- Third foot of a two-wheel robot car: it slides on desks, floors and tape lines, in every direction, as the car turns.
- Datum: the contact point on the floor, on the centre line.
- It hangs from a 1.6 mm circuit board whose underside is 14.9 mm up, with 3.4 mm holes at ±7.8, 8.1 behind. Screws are driven from above. Three soldered leads stand 1 mm out of the board's underside, 0.7 ahead, at 0 and ±2.5.
- Load: 0.5 N running, 25 N when a card is pushed into the car.
- The bottom cover's floor has its underside at 11.2 mm and is open to ±15.2; from 10.8 behind, the opening narrows evenly to ±10.5 at 15.5 behind. The skid must hold that floor up at the front.
- From 3.5 ahead, the cover's lip crosses above 13.7 mm.
- Sensor housings begin 15.1 behind.
- An add-on push plate hooks on 1.4 mm cross pins at ±13.2, 1.5 ahead, 5.2 up.
- 50,000 a year; it may be unscrewed and replaced when worn.

Acetal slides easily and wears slowly, which a foot that is always dragged needs. It is injection moulded in one piece: a shallow tray against the board, with a rounded cone down to the floor. The mould parts at the tray's rim, 8 mm up, so no parting line or gate touches the floor.

The cone is cored from the board's side to avoid a thick lump and to clear the soldered leads, but the core stops 2.4 mm above the tip, and that solid part is there to wear.

Replacement means repeated screwing, so each boss takes a brass M3 insert, melted in from below against a 2.4 mm shoulder. The screw then pulls the insert into the shoulder, not out of the plastic. Bosses are 7.6 mm across, 1.5 mm of wall round the knurl.

Two ribs a side reach out to ±17.7 mm, so they bear about 2.4 mm under the cover's floor. The front is stepped at 13.5 mm to clear the lip, and two notched lugs take the push plate.

The part in build123d (millimetres):

```python
"""Skid. z = 0 is the floor, y = 0 is the car's axle, and the nose points to -y; the contact point is at y = -54.5."""

from functools import cache
from build123d import *

SIDES = (1, -1)
BASE = (Align.CENTER, Align.CENTER, Align.MIN)
TYRE_R = 21.5
AXLE_Z = TYRE_R
MOTOR_H = 10
BOARD_T = 1.6
BOARD_TOP = AXLE_Z - MOTOR_H / 2  # the motors lie on it
BOARD_Z = BOARD_TOP - BOARD_T
BUSH_H = 2.5
M3_CLEAR = 3.4
SEAM_GAP = 0.2
TRAY_WALL = 1.2
TRAY_FLOOR_Z = BOARD_Z - BUSH_H
TRAY_Z = TRAY_FLOOR_Z - TRAY_WALL
LIP_Z = 13.7
LIP_Y = -58
SKID_W, SKID_TAIL_Y, SKID_CHAMFER, SKID_WALL, SKID_ROOF = 14.7, -40, 4, 1.6, 1.5
SKID_RIM_Z = 8
INSERT_KNURL_D, INSERT_HOLE_D, INSERT_L = 4.6, 4, 4  # heat-set: the knurl melts 0.3 a side into the hole
INSERT_SEAT = 2.4  # the shoulder that the insert stops on, and that its screw draws it against
SKID_SCREW, SKID_BOSS_D = (7.8, -46.4), INSERT_KNURL_D + 2 * 1.5
SKID_RIB, SKID_RIB_Y = (4, 1.5), (-50.5, -46)  # carry the front of the lower shell
KEEL_Y = -54.5
KEEL_ROWS = ((SKID_RIM_Z, 13.5, 6.6, 5), (5.8, 10.6, 6.2, 4.4), (3.4, 6, 5, 3.4), (1.1, 2.8, 2.8, 2.2), (0, 0.9, 0.9, 0.8))  # z, half width, ahead, behind
PROW_ROWS = (KEEL_ROWS[0], (BOARD_Z, 13.5, 5.8, 6))
KEEL_HOLLOW_ROWS = ((BOARD_Z, 11.4, 4.5, 4), (SKID_RIM_Z, 10.6, 4.2, 3), (2.4, 1.8, 1.8, 1.3))
LUG_X, LUG_BACK, LUG_NOTCH_Y, LUG_NOTCH_D = 13.2, -53.6, -56, 1.4
LUG_ROWS = ((5.2, 2.7, -57.9), (5.6, 2.8, -58.7), (6.6, 2.9, -59.3), (SKID_RIM_Z, 3, -59.4), (10, 2.9, -58.3), (BOARD_Z, 2.7, -57.6))  # z, thickness, front


def pair(x, y):
    """A place on the left and its mirror image."""
    return [(side * x, y) for side in SIDES]


def plan(corners):
    """A symmetric outline from the corners (x, y, radius) of its left half."""
    corners = [*corners, *((-x, y, r) for x, y, r in reversed(corners) if x)]
    with BuildSketch() as outline:
        Polygon(*[c[:2] for c in corners], align=None)
        for x, y, r in corners:
            if r:
                fillet(outline.vertices().sort_by_distance((x, y, 0))[0], r)
    return outline.sketch


def inset(outline, by):
    with BuildSketch() as smaller:
        add(outline)
        offset(amount=-by, kind=Kind.INTERSECTION)
    return smaller.sketch


def level(z):
    return Plane.XY.offset(z)


def keel(rows, ruled=False):
    """A loft through kites with round corners."""
    with BuildPart() as cone:
        for z, half, ahead, behind in rows:
            tips = [Vector(half, 0), Vector(0, behind), Vector(-half, 0), Vector(0, -ahead)]
            points = [p for a, b in zip(tips, tips[1:] + tips[:1]) for p in (a * 0.92, (a + b) * 0.56)]
            with BuildSketch(level(z)):
                with BuildLine():
                    Spline(*[p + Vector(0, KEEL_Y) for p in points], periodic=True)
                make_face()
        loft(ruled=ruled)
    return cone.part


def skid_tray_plan():
    return plan(((SKID_W - 0.3, KEEL_Y, 0), (SKID_W - 0.3, SKID_TAIL_Y - SKID_CHAMFER, 2.5), (SKID_W - SKID_CHAMFER, SKID_TAIL_Y, 2.5)))


@cache
def skid_pocket():
    """The hollow of the tray, open to the floor, round the cone's flank, two bosses and their ribs."""
    boss_h = INSERT_SEAT + INSERT_L
    boss_z = BOARD_Z - boss_h
    with BuildPart() as pocket:
        with BuildSketch(level(SKID_RIM_Z)):
            add(inset(skid_tray_plan(), SKID_WALL))
        extrude(amount=BOARD_Z - SKID_ROOF - SKID_RIM_Z, taper=1)
        add(keel(PROW_ROWS), mode=Mode.SUBTRACT)
        with Locations(*[(x, y, boss_z) for x, y in pair(*SKID_SCREW)]):
            Cone(SKID_BOSS_D / 2, SKID_BOSS_D / 2 + 0.1, boss_h, align=BASE, mode=Mode.SUBTRACT)
        with BuildSketch(level(boss_z + 0.5)):
            with Locations(*pair(SKID_SCREW[0], SKID_TAIL_Y - SKID_WALL)):
                Rectangle(1.2, 3)
        extrude(amount=boss_h, taper=-1, mode=Mode.SUBTRACT)
        # Stepped holes with a lead-in for the inserts
        with Locations(*[(x, y, boss_z) for x, y in pair(*SKID_SCREW)]):
            Cylinder(M3_CLEAR / 2, boss_h, align=BASE)
            Cylinder(INSERT_HOLE_D / 2, INSERT_L, align=BASE)
            Cone(INSERT_HOLE_D / 2 + 0.3, INSERT_HOLE_D / 2, 0.3, align=BASE)
    return pocket.part


@cache
def skid_body():
    with BuildPart() as skid:
        with BuildSketch(level(SKID_RIM_Z)):
            add(skid_tray_plan())
        extrude(amount=BOARD_Z - SKID_RIM_Z, taper=1)
        add(keel(PROW_ROWS))
        add(keel(KEEL_ROWS))
        # Lugs with a notch underneath take the push plate
        for side in SIDES:
            for z, thickness, front in LUG_ROWS:
                with BuildSketch(level(z)):
                    back = LUG_BACK - 0.1 * abs(z - SKID_RIM_Z)
                    with Locations((side * LUG_X, (front + back) / 2)):
                        RectangleRounded(thickness, back - front, 0.4)
            loft(ruled=True)
            with Locations((side * LUG_X, LUG_NOTCH_Y, LUG_ROWS[0][0])):
                Cylinder(LUG_NOTCH_D / 2, 3.4, rotation=(0, 90, 0), mode=Mode.SUBTRACT)
        # Two ribs on each side hold up the lower shell's floor
        with BuildSketch(level(SKID_RIM_Z)):
            with Locations(*[p for y in SKID_RIB_Y for p in pair(SKID_W + 1, y)]):
                RectangleRounded(*SKID_RIB, 0.5)
        extrude(amount=TRAY_Z - SKID_RIM_Z, taper=1)
        # The prow is stepped to clear the lower shell's lip
        with Locations((0, LIP_Y + 0.1, LIP_Z - SEAM_GAP)):
            Box(2 * SKID_W + 2, 4, 2, align=(Align.CENTER, Align.MAX, Align.MIN), mode=Mode.SUBTRACT)
        with Locations((0, KEEL_Y - 0.3, LIP_Z - SEAM_GAP)):
            Box(2 * KEEL_HOLLOW_ROWS[0][1], 4, 2, align=(Align.CENTER, Align.MAX, Align.MIN), mode=Mode.SUBTRACT)
    return skid.part


@cache
def skid_hollow():
    """The cone is cored from the board's side"""
    return keel(KEEL_HOLLOW_ROWS, ruled=True)


with BuildPart() as skid:
    add(skid_body())
    add(skid_pocket(), mode=Mode.SUBTRACT)
    add(skid_hollow(), mode=Mode.SUBTRACT)

result = skid.part
```
